- Seat for one long guide rail of a CNC router, on top of an upright 6 mm web; the two form a T.
- Datum: middle of the web's length, on its centre plane.
- Web: tabs 30 mm long, 6 mm thick and 5 mm high, at 0 and ±450 mm.
- End plates close both ends, with inner faces at ±600 mm.
- Rail: foot 45 mm wide, centred over the web, with M5 screws in pairs 30 mm apart across, at ±75, ±225, ±375 and ±525 mm. Nuts go on from below.
- The rail must be set straight by up to 0.5 mm each way after welding and painting.
- 400 N rolls along the rail.
- 40 a year, in a dry workshop with chips.

This is a strip of 6 mm S235, laser-cut to 1200 x 60 mm so that it just fills the space between the end plates. The 60 mm width leaves 7.5 mm beside the rail's foot on each side.

Three slots of 30.2 x 6.2 mm take the web's tabs with 0.2 mm play. The tabs end 1 mm below the top face, so the weld there can stay under the rail.

Welding will pull the strip a little, so the rail can't rely on tight holes. The sixteen screw holes are 6 mm for M5, which gives the 0.5 mm each way. They are plain, because nuts are asked for below. The holes lie 15 mm from the centre plane and the web's face only 3 mm, so a nut and its socket go on beside the web.

CAD program (FreeCAD, mm):

```python
"""Side flange."""

import FreeCAD as App
import Part
from FreeCAD import Vector

PLATE = 6
TAB, TAB_PLAY = 30, 0.2  # tabs and slots locate the plates for welding


def grid(xs, ys):
    return [(x, y) for x in xs for y in ys]


def pair(middle, apart):
    return (middle - apart / 2, middle + apart / 2)


RAIL_HOLES_APART, RAIL_PITCH = 30, 150
BASE_L = 1200
FLANGE_W = 60
X_RAIL_ROWS = [RAIL_PITCH * (k - 3.5) for k in range(8)]
WEB_TABS = (-450, 0, 450)


def holes(points, d):
    return [Part.makeCylinder(d / 2, PLATE + 2, Vector(x, y, -1)) for x, y in points]


def windows(points, w, h):
    return [Part.makeBox(w, h, PLATE + 2, Vector(x - w / 2, y - h / 2, -1)) for x, y in points]


part = Part.makeBox(FLANGE_W, BASE_L, PLATE, Vector(-FLANGE_W / 2, -BASE_L / 2, 0))
part = part.cut(windows(grid([0], WEB_TABS), PLATE + TAB_PLAY, TAB + TAB_PLAY))
part = part.cut(holes(grid(pair(0, RAIL_HOLES_APART), X_RAIL_ROWS), PLATE))  # SBR20 foot, with room to set the rail true

result = part
Part.show(result)
```
